- Holds a robot's tilting hand in a fork, and the gears for its last two axes. Datum: wrist centre; x forward, y across; hand tilts about y.
- Roll reducer: pilot 132, twelve M6 on 144, seat x −301.
- Tilt reducer's carrier, 96 across: spigot 55 × 3, ten M8 on 78, face y −84.
- Bearing sleeves 55, flanges 84 × 6 with four M5 on 70, outer faces y ±96: at x −220 (near), x −200 and 0 (far).
- Shaft bearings on x: 62 × 16 from −270.5; 47 × 9 from −166.
- Mitre gears at x −220 and −200 in 0.5 l of oil.
- Belts outside both sides, under covers with thirteen M5 each, and a tension roller each.
- Hand: hub 148 across, reaches y 68; barrel 140 across; swings ±119°. Buffers 40 × 20 on M8 studs meet the barrel at ±120° and hold 830 N m at 76 mm. Zeroing gauge: M10 in the far arm, at radius 58, 8° below the line to the rear.
- 55 °C, IP 64; 1,000 yearly.

The body moves at the far end of the arm, so it is aluminium A356, sand cast round two cores and milled from five sides. The buffers' two M8 threads are drilled and tapped from the front, one slanting 30° from above and one 30° from below.

The fork's arms stand 148 mm apart and are 22 mm thick, out to the cover faces at y ±96. The near arm is milled back to y −83.5, so the hand comes in from the front with its reducer fitted and then moves sideways onto the 3 mm spigot. About 12 mm of arm remains under the ten M8 screws.

Behind the fork is a closed gear room, 144 × 116 mm, with 24 mm side walls. The sleeves' M5 threads end over 3 mm short of it, so oil cannot follow the screws. An oil port above and one below serve filling and draining.

A solid nose in the fork's root carries the buffers. At full drive torque they press with 830 / 0.076 = 10.9 kN, square to the nose's faces.

The part in build123d (millimetres):

```python
"""Wrist body."""

import math
from collections import namedtuple
from functools import cache
from build123d import *

DRAFT = 1.5
STOCK = 3
LEAD_IN = 0.8
RING_PRESS = 0.035  # with H7 on it, an N7 seat for a bearing's outer ring
PITCH = {3: 0.5, 4: 0.7, 5: 0.8, 6: 1, 8: 1.25, 10: 1.5, 12: 1.75, 16: 2, 20: 2.5}
TAP_DRILL = {3: 2.5, 4: 3.3, 5: 4.2, 6: 5, 8: 6.8, 10: 8.5, 12: 10.2, 16: 14, 20: 17.5}
CLEAR = {3: 3.4, 4: 4.5, 5: 5.5, 6: 6.6, 8: 9, 10: 11, 12: 13.5, 16: 17.5, 20: 22}
SHIM = 0.5  # DIN 988, picked from 0.1 to 1 for a backlash of 0.1 to 0.2 in each mitre pair
OIL_THREAD = 16
OIL_PITCH = 1.5
OIL_FACE = 26
OIL_WAY = 10
Reducer = namedtuple("Reducer", "d pilot front back length carrier circle screws size spigot bore")
ROLL_GEAR = Reducer(156, 132, 22, 36, 60, 112, 144, 12, 6, 62, 46)
TILT_GEAR = Reducer(145, 124, 22, 38, 56, 96, 135, 16, 5, 55, 25)
HAND_GEAR = Reducer(133, 113, 22, 38, 56, 96, 123, 12, 5, 55, 25)
GAUGE_WAY = 8
A5_GAUGE = (58, 188)
WRIST_REAR, FORK_OUTER, FORK_GAP, CROTCH_X = -301, 96, 74, -132
A5_FACE = -84
A5_APEX, A6_APEX = -220, -200
COVER_R = 66
HAND_D = 140
A5_STOP, A5_STOP_ARM, WRIST_BUFFER_D, WRIST_BUFFER = 120, 76, 40, 20
MITRE_BACK = 34
SLEEVE_D = 55
SLEEVE_FLANGE = 84
SLEEVE_FLANGE_T = 6
BELT_PITCH = 5
BELT_BACK = 1.7
WRIST_TEETH = 32
ROLLER_D = 42
ECCENTRIC = 4
WRIST_BELTS = {"A5": (-A5_APEX, 17.7), "A6": (-A6_APEX, 18.7)}  # centres, and the angle at which the roller draws the belt in


def polar(r, angle, centre=(0, 0)):
    return (centre[0] + r * math.cos(math.radians(angle)), centre[1] + r * math.sin(math.radians(angle)))


def circle(d, count, start=0, centre=(0, 0)):
    return [polar(d / 2, start + 360 * k / count, centre) for k in range(count)]


def corners(w, h, centre=(0, 0)):
    return [(centre[0] + i * w / 2, centre[1] + j * h / 2) for i, j in ((1, 1), (-1, 1), (-1, -1), (1, -1))]


def case_holes(gear, centre=(0, 0)):
    return circle(gear.circle, gear.screws, 180 / gear.screws, centre)


def top(z):
    return Plane((0, 0, z), (1, 0, 0), (0, 0, 1))


def under(z):
    return Plane((0, 0, z), (1, 0, 0), (0, 0, -1))


def near(y):
    return Plane((0, y, 0), (1, 0, 0), (0, -1, 0))


def far(y):
    return Plane((0, y, 0), (-1, 0, 0), (0, 1, 0))


def front(x):
    return Plane((x, 0, 0), (0, 1, 0), (1, 0, 0))


def rear(x):
    return Plane((x, 0, 0), (0, -1, 0), (-1, 0, 0))


def moved(plane, point, lift=0):
    return Plane(plane.from_local_coords((*point, lift)), plane.x_dir, plane.z_dir)


def radial(plane, r, angle, centre=(0, 0), turn=0):
    """A plane at radius r round the normal of another, facing outward, or turned from there."""
    way = plane.x_dir.rotate(Axis((0, 0, 0), plane.z_dir), angle + turn)
    return Plane(plane.from_local_coords(polar(r, angle, centre)), plane.z_dir, way)


Cut = namedtuple("Cut", "kind plane at d depth above cored pitch", defaults=(0, 0, 0, 0, 0))
CENTRE = [(0, 0)]
PATHS = ("slab", "slot", "notch")  # these run from one point to another


def case_seat(gear, plane, centre, face_d, depth, above=STOCK):
    """Face, pilot bore and screw circle for a reducer's case."""
    return {"reducer face": Cut("face", plane, [centre], face_d, 0, above, gear.pilot - 12),
            "reducer seat": Cut("seat", plane, [centre], gear.pilot, depth, 0, gear.pilot - 14),
            "case screws": Cut("tap", plane, case_holes(gear, centre), gear.size, 2 * gear.size + 4)}


def oil_port(k, plane, rise, wall):
    """A flat for the sealing ring, so far under a cast skin, and the plug's thread; in a thick wall a smaller way leads on."""
    through, cuts = wall < 20, {f"oil face {k}": Cut("face", plane, CENTRE, OIL_FACE, 0, rise)} if rise else {}
    cuts[f"oil plug {k}"] = Cut("tap", plane, CENTRE, OIL_THREAD, wall + 4 if through else 14, pitch=OIL_PITCH)
    return cuts if through else cuts | {f"oil way {k}": Cut("drill", plane, CENTRE, OIL_WAY, wall)}


def gauge_hole(axis, plane, point, wall):
    return {f"{axis} gauge": Cut("tap", plane, [point], 10, 13), f"{axis} pin way": Cut("drill", plane, [point], GAUGE_WAY, wall)}


SLEEVE_HOLES = circle(70, 4)
TILT_HOLES = [polar(39, angle) for angle in range(10, 360, 30) if angle not in (160, 220)]  # the belt runs where two are left out
COVER_POCKETS = {  # each screw, and the way its pocket opens
    **{(x, side * 56): side * 90 for x in (-230, -160, -90, -20) for side in (1, -1)}, (-288, 30): 180, (-288, -30): 180, **{polar(57, angle): angle for angle in (57, 0, -57)}}
COVER_SCREWS = list(COVER_POCKETS)
SLEEVE_Y = FORK_OUTER - SLEEVE_FLANGE_T


def tip_d(teeth):
    return round(teeth * BELT_PITCH / math.pi - 1.14, 1)


def roller_height(axis):
    """Each roller stands half way between its pulleys, on the back of the belt's upper run."""
    centres, angle = WRIST_BELTS[axis]
    return ((tip_d(WRIST_TEETH) + ROLLER_D) / 2 + BELT_BACK) / math.cos(math.radians(angle)) - centres / 2 * math.tan(math.radians(angle))


def stop_point(along, side):
    """On the face of a wrist buffer's seat, so far along the tilted hand."""
    return polar(HAND_D / 2 + WRIST_BUFFER, side * (A5_STOP + 90), polar(along, side * A5_STOP))


def fork_side(name, axis, side, way, sleeves):
    """Cover face, sleeve seats and screws on one side of the wrist."""
    axes = [(way * x, 0) for x in sleeves]
    return {f"{name} cover face": Cut("slab", side(FORK_OUTER), sorted([(way * -310, way * -75), (way * 75, way * 75)]), 0, 0, STOCK),
            f"{name} sleeve recesses": Cut("bore", side(FORK_OUTER), axes, SLEEVE_FLANGE + 1, SLEEVE_FLANGE_T),
            **{f"{name} sleeve seat {k}": Cut("seat", side(SLEEVE_Y), [point], SLEEVE_D, 20) for k, point in enumerate(axes, 1)},
            f"{name} sleeve screws": Cut("tap", side(SLEEVE_Y), [(x + u, v) for x, _ in axes for u, v in SLEEVE_HOLES], 5, 12),  # blind, as the oil room lies under them
            f"{name} tension screw": Cut("tap", side(FORK_OUTER), [(way * (sleeves[0] / 2 + ECCENTRIC), roller_height(axis))], 8, 15),
            f"{name} cover screws": Cut("tap", side(FORK_OUTER), [(way * x, z) for x, z in COVER_SCREWS], 5, 14)}


ROLL_DEPTH, WRIST_PORT = ROLL_GEAR.length - ROLL_GEAR.back + 1, ((A5_APEX + A6_APEX) / 2, 0)
WRIST_CUTS = {
    **fork_side("near", "A5", lambda y: near(-y), 1, [A5_APEX]),
    "carrier seat": Cut("seat", near(-FORK_OUTER), CENTRE, HAND_GEAR.spigot, 24),
    "carrier screw holes": Cut("drill", near(-FORK_OUTER), TILT_HOLES, CLEAR[8], 24),
    "carrier face": Cut("back", near(A5_FACE), CENTRE, HAND_GEAR.carrier + 1, 1, 0, TILT_GEAR.spigot),
    **fork_side("far", "A6", far, -1, [A6_APEX, 0]),
    **case_seat(ROLL_GEAR, rear(WRIST_REAR), (0, 0), 230, ROLL_DEPTH, 6),
    "reducer seat": Cut("seat", rear(WRIST_REAR), CENTRE, ROLL_GEAR.pilot, ROLL_DEPTH, 0, 52),
    "rear bearing seat": Cut("seat", rear(WRIST_REAR + ROLL_DEPTH), CENTRE, 62 - RING_PRESS, A5_APEX - MITRE_BACK - SHIM - WRIST_REAR - ROLL_DEPTH, 0, 52),
    "front bearing seat": Cut("seat", rear(A6_APEX + MITRE_BACK), CENTRE, 47 - RING_PRESS, 9 + SHIM, 0, 38),
    "carrier's way, upper half": Cut("slot", top(0), [(x, A5_FACE + 10.5) for x in (-58, 85)], 20, 1, 76),
    "carrier's way, lower half": Cut("slot", under(0), [(x, -A5_FACE - 10.5) for x in (-58, 85)], 20, 1, 76),
    **{f"buffer stud {k}": Cut("tap", radial(near(0), 0, side * (A5_STOP - 90), stop_point(A5_STOP_ARM, side)), CENTRE, 8, 17) for k, side in enumerate((1, -1), 1)},
    **oil_port(1, moved(top(71), WRIST_PORT), 6, 13), **oil_port(2, moved(under(-71), WRIST_PORT), 6, 13),
    **gauge_hole("A5", far(FORK_OUTER), polar(A5_GAUGE[0], 180 - A5_GAUGE[1]), FORK_OUTER - FORK_GAP + 1),
}


def outline(points, radius=0):
    """A polygon with round corners."""
    turning = sum(a[0] * b[1] - b[0] * a[1] for a, b in zip(points, [*points[1:], points[0]]))
    with BuildSketch() as sketch:
        Polygon(*(points if turning > 0 else points[::-1]), align=None)
        if radius:
            fillet(sketch.vertices(), radius)
    return sketch.sketch


def raised(sketch, plane, height, taper=0, mode=Mode.ADD):
    return extrude(plane * sketch, height, dir=plane.z_dir, taper=taper, mode=mode)


def turned(profile, plane=Plane.XY, radius=0, mode=Mode.ADD):
    """Revolves (radius, height) points about the plane's normal; radius rounds the corners off the axis."""
    with BuildSketch(Plane(plane.origin, plane.x_dir, -plane.y_dir)) as sketch:
        Polygon(*profile, align=None)
        if radius:
            fillet([v for v in sketch.vertices() if v.X > 0.01], radius)
    return revolve(sketch.sketch, Axis(plane.origin, plane.z_dir), mode=mode)


def ring(inside, outside, start, end, plane=Plane.XY, mode=Mode.ADD):
    return turned([(inside / 2, start), (outside / 2, start), (outside / 2, end), (inside / 2, end)], plane, mode=mode)


def drafted_end(plane, half, angle=DRAFT):
    """Lets an end face fall away to both sides of the parting at y = 0."""
    fall = half * math.tan(math.radians(angle))
    across = Plane(plane.origin, (0, 1, 0), Vector(0, 1, 0).cross(plane.z_dir))
    raised(outline([(0, 0), (half, -fall), (half, 20), (-half, 20), (-half, -fall)]), across.offset(-half), 2 * half, mode=Mode.SUBTRACT)


def flat_ended(cut):
    """Large pin holes are drilled with a flat-ended drill."""
    return cut.kind == "ream" and cut.d >= 20


def drilled(cut):
    """Diameter and full depth of the drill under a hole."""
    if flat_ended(cut):
        return cut.d - 0.3 * (cut.kind == "ream"), cut.depth
    if cut.pitch:
        return cut.d - cut.pitch, cut.depth + 2 * cut.pitch
    return {"tap": (TAP_DRILL.get(cut.d), cut.depth + 2 * PITCH.get(cut.d, 0)), "ream": (cut.d - 0.3, cut.depth + 1)}.get(cut.kind, (cut.d, cut.depth))


def cutter(cut):
    """The room that one feature takes out."""
    r, over = cut.d / 2, cut.above + (0.5 if cut.above else 0)
    with BuildPart() as room:
        if cut.kind == "slab":
            (x0, y0), (x1, y1) = cut.at
            raised(outline([(x0, y0), (x1, y0), (x1, y1), (x0, y1)]), Plane.XY, over)
        elif cut.kind == "notch":
            start, run = Vector(cut.at[0]), Vector(cut.at[1]) - Vector(cut.at[0])
            with BuildSketch(Plane(start + run / 2, run, (0, 0, -1))):
                SlotCenterToCenter(run.length, 2 * cut.depth)
            extrude(amount=cut.depth - 0.05, taper=45)
        elif cut.kind == "slot":
            with BuildSketch(top(-cut.depth)):
                SlotCenterPoint((Vector(cut.at[0]) + Vector(cut.at[1])) / 2, cut.at[1], cut.d)
            extrude(amount=cut.depth + over)
        elif cut.kind == "groove":
            ring(cut.cored, cut.d, -cut.depth, 0)
        elif cut.kind in ("face", "bore") or flat_ended(cut):
            ring(0, cut.d, -cut.depth, over)
        elif cut.kind == "seat":
            turned([(0, -cut.depth), (r, -cut.depth), (r, -LEAD_IN), (r + LEAD_IN, 0), (0, 0)])
        else:
            d, depth = drilled(cut)
            step = [(d / 2, -depth), (d / 2, -cut.depth)] if d < cut.d else []
            turned([(0, -depth - d / 2 * math.tan(math.radians(20))), *step, (r, -cut.depth), (r, over), (0, over)])
    return room.part


def machine(cuts):
    """Cuts a table of features into the piece that is being built."""
    for kinds in (("face", "slab"), ("bore", "slot"), ("seat", "back"), ("groove", "notch", "drill"), ("ream", "tap")):
        rooms = [(cutter(cut), cut) for cut in cuts.values() if cut.kind in kinds]
        if rooms:
            add([moved(cut.plane, point) * room for room, cut in rooms for point in (CENTRE if cut.kind in PATHS else cut.at)], mode=Mode.SUBTRACT)


def cover_outline(grow, back=0):
    """The side of the wrist: round at the front, with cut corners at the rear."""
    r, x = COVER_R + grow, WRIST_REAR - back
    with BuildSketch() as sketch:
        with BuildLine():
            FilletPolyline((0, r), (x + 36, r), (x, r - 32), (x, 32 - r), (x + 36, -r), (0, -r), radius=14)
            ThreePointArc((0, -r), (r, 0), (0, r))
        make_face()
    return sketch.sketch


@cache
def wrist_skin():
    side = FORK_OUTER + STOCK
    with BuildPart() as wrist:
        for way in (1, -1):
            loft([near(way * y) * cover_outline(grow, back) for y, grow, back in ((0, 10, 5), (side / 2, 7, 3.6), (side, 0, 2))])
        turned([(0, WRIST_REAR - 7), (ROLL_GEAR.d / 2 + 1, WRIST_REAR - 7), (ROLL_GEAR.d / 2 + 1, WRIST_REAR + 36), (60, WRIST_REAR + 90), (0, WRIST_REAR + 90)], front(0))
        drafted_end(rear(WRIST_REAR - 5.5), ROLL_GEAR.d / 2 + 2)
    return wrist.part


@cache
def wrist_room():
    """The fork's gap with the buffers' nose, the room of the mitre gears and the way in from the rear."""
    with BuildPart() as room:
        raised(outline([(CROTCH_X, -FORK_GAP), (120, -FORK_GAP), (120, FORK_GAP), (CROTCH_X, FORK_GAP)], 30), top(-100), 200)
        for side in (1, -1):
            ring(0, 156, 118, 200, radial(near(0), 0, side * (A5_STOP + 6)))  # room for the flange while a buffer gives
        nose = [stop_point(A5_STOP_ARM + run, side) for side in (1, -1) for run in (32, -21)[::side]]
        raised(outline([*nose, (CROTCH_X - 6, 0)]), near(WRIST_BUFFER_D / 2 + 1), WRIST_BUFFER_D + 2, mode=Mode.SUBTRACT)
        with BuildPart() as gears:
            raised(outline(corners(144, 116)), front(A5_APEX - MITRE_BACK + 4), A6_APEX - A5_APEX + 2 * MITRE_BACK - 4)
            fillet(gears.edges(), 8)
        floor = WRIST_REAR + ROLL_DEPTH - STOCK
        turned([(0, -350), (63, -350), (63, floor), (28, floor), (28, A5_APEX), (24.6, A5_APEX), (24.6, A6_APEX + MITRE_BACK), (20, A6_APEX + MITRE_BACK + 4.6), (20, -142), (0, -142)], front(0))
    return room.part


with BuildPart() as wrist:
    add(wrist_skin())
    add(wrist_room(), mode=Mode.SUBTRACT)
    machine(WRIST_CUTS)

result = wrist.part
```
